A toy drone holds its height by a pressure sensor, but the rotors draw gusts of air through the body and past it. Design a cover that calms the air at the sensor and still lets slow pressure changes through.

The sensor is 2.0 mm (x) by 2.5 mm (y) and 0.95 mm high, on the lower circuit board. Its port is a small hole in the top. The underside of a second board lies 2.8 mm above the first, so 1.85 mm remains over the sensor. The upper board is lowered into place from above, after the sensor's board is fitted. Both boards vary a little in height.

Measured from the sensor's centre, the free space is 2.1 mm toward −x, 2.3 mm toward +x, 2.1 mm toward −y and 2.3 mm toward +y. No adhesive may reach the port. 100,000 are needed each year.

Open-cell foam does both jobs: it slows gusts but passes slow changes in pressure. A closed-cell pad would seal the port.

I cut it 2.5 mm thick for the 1.85 mm space. It is squeezed by 0.65 mm, about a quarter, so it stays in contact when the boards sit slightly high or low, yet presses only lightly on the sensor.

In plan it is 3.4 × 3.6 mm. That overlaps the sensor by 0.7 mm at each side in x and 0.55 mm in y, which allows for hand placement and stays inside the free space. Adhesive goes on the upper face only. The foam is stuck under the upper board and comes down onto the sensor with it, so no glue meets the port. A flat pad like this is die cut from sheet.

CAD program (CadQuery, mm):

```python
"""Barometer foam."""

import cadquery as cq

BAROMETER_FOAM = (3.4, 3.6, 2.5)  # stuck under the upper board, so that no glue meets the sensor's port; squeezed by a quarter


def pad(width, length, thickness):
    return (
        cq.Workplane("XY")
        .rect(width, length)
        .extrude(thickness)
        .edges("|Z")
        .fillet(0.8)
    )


result = pad(*BAROMETER_FOAM)
```
